A tracked mower carries a fuel tank on one side and batteries on the other. A hoop stands at each end of both loads, tying the upper rail to the lower one and keeping branches off.

- Datum: the lower rail's axis. Both rails are 38 mm round tube running along the machine. The upper rail's axis is 118 mm inboard and 322 mm higher.
- The load beside the hoop reaches from 108 mm inboard to 84 mm outboard, and from 52 to 293 mm up. Guard at least 80 % of that depth.
- The load's cover ends 13 mm from the hoop's centre plane.
- At the two front hoops a straight 22 mm stay joins the same rails in the hoop's plane. Its axis passes 4 mm inboard of both rails' axes. All four hoops are alike, so each must clear it.
- When a crane lifts the machine, count on 650 N from the upper rail to the lower through each hoop.
- Outdoors, wet grass and knocks.
- 1,200 a year.

The hoop has to go out round the load and come back to a rail, so one bent tube does it without joints. The cover leaves room for at most 26 mm across; 22 mm tube keeps 2 mm clear.

The upright run stands 56 mm outboard of the lower rail, so its outside covers 175 of the load's 192 mm. It lies 174 mm from the upper rail. With the top end taken as hinged, 650 N × 174 mm on the 577 mm³ section of a 2 mm wall gives 196 MPa. That is close to the limit of mild steel, so I use S355.

There are two bends, one square and one of about 32°, both at 45 mm radius so that one tool makes them. Both ends are notched for the 38 mm rails and welded all round, then coated with the frame. The foot's axis passes 6 mm to the outboard side of the lower rail's, which leaves almost 5 mm between hoop and stay there. At the upper rail the stay's own 4 mm offset leaves about 4 mm.

The model, in CadQuery:

```python
"""Tank hoop, with its centre plane on x = 0. y runs outboard from the machine's middle and z up from the ground, so the lower rail's axis lies at y = 376, z = 345."""

import math
import cadquery as cq

TUBE_D, HOOP_D, TUBE_WALL = 38, 22, 2
RAIL_Y = 376
RAIL_Z = 345
TOP_Y = 258
TOP_Z = 667
HOOP_Y = 432
HOOP_KNEE = 425

radius = 45
short = (15, 9)
end_y, end_z = RAIL_Y + 5, RAIL_Z - 3

lean = math.atan2(HOOP_Y - end_y, HOOP_KNEE - end_z)
reach = radius * math.tan(lean / 2)

path = (
    cq.Workplane("YZ")
    .moveTo(TOP_Y + short[0], TOP_Z)
    .lineTo(HOOP_Y - radius, TOP_Z)
    .tangentArcPoint((HOOP_Y, TOP_Z - radius), relative=False)
    .lineTo(HOOP_Y, HOOP_KNEE + reach)
    .tangentArcPoint(
        (HOOP_Y - reach * math.sin(lean), HOOP_KNEE - reach * math.cos(lean)),
        relative=False,
    )
    .lineTo(end_y + short[1] * math.sin(lean), end_z + short[1] * math.cos(lean))
)

piece = (
    cq.Workplane("XZ", origin=(0, TOP_Y + short[0], TOP_Z))
    .circle(HOOP_D / 2)
    .circle(HOOP_D / 2 - TUBE_WALL)
    .sweep(path)
)

notches = (
    cq.Workplane("YZ")
    .pushPoints([(TOP_Y, TOP_Z), (RAIL_Y, RAIL_Z)])
    .circle(TUBE_D / 2)
    .extrude(1.6 * TUBE_D, both=True)
)

result = piece.cut(notches)
```
